In a drone's outrunner motor this ring turns at up to 5,800 rpm, carries 28 magnets on its inside and returns their flux, which averages an estimated 0.8 T at their backs. Heights count from the fixed pod's face: the magnets, 66.34 mm across their backs, lie from 4 to 22 mm, and an aluminium bell 70 mm across enters the ring from above with a 66.34 mm spigot between 22.3 and 25.4 mm, both bonded. Balancing putty, 1.5 mm thick and up to 2.5 mm high, needs a place on the bore below the magnets; the motor works in rain, and 1,200 rings are needed a year.

The wall is a magnetic choice. With 28 poles on a 66.4 mm bore, each pole is 7.45 mm wide, and half its flux passes through the ring's wall: 3.73 × 0.8 / 1.8 = 1.66 T in 1.8 mm of steel. A 1.4 mm wall would see 2.1 T and saturate. Mild steel conducts flux well and is cheap as tube. The outside comes to 70 mm, flush with the bell.

The bore leaves 0.03 mm all round for the adhesive at magnets and spigot. It is turned in the same chucking as the outside, so the two are concentric and little balancing is left to do.

The ring runs from 1 mm above the pod to the bell's shoulder at 25.4 mm. This clears the fixed face and leaves 3 mm of free bore under the magnets for the putty. A lead-in at the top guides the spigot. The outside has one shallow groove and is painted against rust. So are the lower end and the free bore under the magnets, which the rain also reaches; from 4 mm up the bore is masked, as paint would fill the adhesive's gap.

CAD program (OpenSCAD, mm):

```openscad
// Flux ring.

$fn = 192;

CAN_D = 70;
CAN_BORE = 66.4;
CAN_Z = 1;
CAN_SEAM = 25.4;
CAN_GROOVES = [23, 27.8];
CAN_GROOVE = [0.7, 0.3];

eps = 0.01;

module can_groove(z) {
    translate([0, 0, z])
        difference() {
            cylinder(h = CAN_GROOVE[0], r = CAN_D / 2 + 1, center = true);
            cylinder(h = CAN_GROOVE[0] + 2 * eps, r = CAN_D / 2 - CAN_GROOVE[1], center = true);
        }
}

RING_OUTSIDE = [
    [CAN_D / 2 - 0.4, CAN_SEAM],
    [CAN_D / 2, CAN_SEAM - 0.4],
    [CAN_D / 2, CAN_Z]
];
RING_BORE = [
    [CAN_BORE / 2, CAN_Z],
    [CAN_BORE / 2, CAN_SEAM - 0.3],
    [CAN_BORE / 2 + 0.3, CAN_SEAM]
];

difference() {
    rotate_extrude()
        polygon(concat(RING_OUTSIDE, RING_BORE));
    can_groove(CAN_GROOVES[0]);
}
```
